A sliding tray catches up to 0.8 litres of chopped food from a tipping hopper and lets it fall through its bottom. Design its right-hand side. Datum: the tray's centre line, at the top of its end walls.

- The end walls' facing sides stand 172.2 mm apart. The tray is 98 mm wide outside.
- The bottom opening's right edge lies 19 mm right of the centre line and 66 mm down. A padded flap shuts against it.
- While pouring, the hopper turns about an axis 66 mm above the datum and 52 mm right of it. It sweeps a radius of 63 mm, and sags by up to 3.7 mm when full.
- Wet food must slide out by its own weight.
- Washed with detergent.
- 400 a year.

The hopper sets the top edge. At the end walls' height only 66 - 63 = 3 mm would be left, less than the 3.7 mm of sag. So this side ends 4 mm lower, which gives 7 mm.

From there it runs straight down for 32 mm, at the tray's full width, to hold as much as possible. Then it turns inward at 45 degrees to the opening's edge, 19 mm from the centre and 66 mm down, so that wet food slides off.

The food weighs less than 10 N, so 1.2 mm sheet is enough. 304 takes washing and can be welded to the end walls. The piece is a rectangle, 172.2 mm long, laser cut with a single bend.

The part in CadQuery (millimetres):

```python
"""Tray right."""

import math
import cadquery as cq


class Span:
    """From one coordinate to another."""

    def __init__(self, lo, hi):
        self.lo, self.hi = lo, hi
        self.size = hi - lo


def around(mid, size):
    return Span(mid - size / 2, mid + size / 2)


SKIN = 1.21
SHEET = 1.9
TRAY_RELIEF = 4
TRAY_X = around(604, 98)
TRAY_Y = Span(258, 434)
TRAY_MOUTH = Span(-33, 19)
TRAY_DEPTH = 66

top = -TRAY_RELIEF
knee = -36
lip = TRAY_MOUTH.hi

x = TRAY_X.size / 2
length = TRAY_Y.size - 2 * SHEET
inner_x = x - SKIN
inner_knee = knee + SKIN * math.tan(math.radians(22.5))
slant = SKIN * math.sqrt(0.5)  # the lower leg slopes at 45 degrees

result = (
    cq.Workplane("XZ", origin=(0, SHEET, 0))
    .polyline([
        (x, top),
        (x, knee),
        (lip, -TRAY_DEPTH),
        (lip - slant, -TRAY_DEPTH + slant),
        (inner_x, inner_knee),
        (inner_x, top),
    ])
    .close()
    .extrude(-length)
    .edges(cq.selectors.NearestToPointSelector((x, TRAY_Y.size / 2, knee)))
    .fillet(2 * SKIN)
    .edges(cq.selectors.NearestToPointSelector((inner_x, TRAY_Y.size / 2, inner_knee)))
    .fillet(SKIN)
)
```
